The cables at a robot's foot loop round its base and need a cover on the left side, removable for service. Heights count from the base's underside and angles anticlockwise from the right, seen from above. Two ribs at 135° and 225° end in lands of 368 mm radius, each with M8 threads at 108 and 152 mm; below 89 mm the ribs stand 6 mm further out, as a ledge. The matching cover on the right ends at 89.5°. At the front a post's outer side stands 188 mm left of the centre line. Rib feet reach up to 86 mm, and the turning column passes at 480 mm. Under the column, on the arm's side, a stop pin hangs down to 448 mm; it circles 416 to 456 mm from the axis. The cover meets dust, splashes and the odd boot; 400 a year.

I roll this from one sheet of DC01, 2 mm thick, to an inner radius of 368 mm so that it lies on the rib lands. The curve does the stiffening: the screws hold only the lowest part, and more than 300 mm stands free above them.

It runs from 90 to 475 mm, which leaves 1 mm over the ledges of the ribs, 4 mm over the rib feet and 5 mm under the turning column. Round the base it spans 147.5°, from 90.5° to 238°. That leaves a gap of about 6 mm to the other cover and 7 mm to the post, enough for rolling errors.

Four 10 mm holes take the M8 screws; the 2 mm of play lets a rolled sheet find its threads. The blank is a plain rectangle, about 950 × 385 mm, cut with its holes by laser and then rolled. At under 6 kg one person can lift it off. It comes out sideways, so the column is first turned until its stop pin is clear of the left side: the pin hangs 27 mm lower than the cover's top edge. Its edges are broken 0.25 mm, and it is painted, as bare DC01 would rust in the splashes.

The part in CadQuery (millimetres):

```python
"""Left shroud."""

import cadquery as cq

SHEET_BREAK = 0.25
DRUM, DRUM_WALL, DRUM_FROM, DRUM_TO = 740, 2, 90, 475
DRUM_SPAN = (-58, 89.5)
DRUM_SCREWS = (108, 152)
RIB_ANGLES = (45, 135, 225, 315)

SHROUD_HOLE = 10

r = DRUM / 2
sheet = (
    cq.Workplane("XZ")
    .moveTo(r - DRUM_WALL, DRUM_FROM)
    .rect(DRUM_WALL, DRUM_TO - DRUM_FROM, centered=False)
    .revolve(DRUM_SPAN[1] - DRUM_SPAN[0], (0, 0), (0, 1))
    .rotate((0, 0, 0), (0, 0, 1), DRUM_SPAN[0])
    .edges()
    .filter(lambda edge: edge.Length() > 2 * DRUM_WALL)
    .chamfer(SHEET_BREAK)
)

# Radial screw holes, drilled from the drum's axis outwards
holes = (
    cq.Workplane("YZ")
    .pushPoints([(0, z) for z in DRUM_SCREWS])
    .circle(SHROUD_HOLE / 2)
    .extrude(r + 1)
)
for angle in (-RIB_ANGLES[0], RIB_ANGLES[0]):
    sheet = sheet.cut(holes.rotate((0, 0, 0), (0, 0, 1), angle))

result = sheet.mirror("YZ")
```
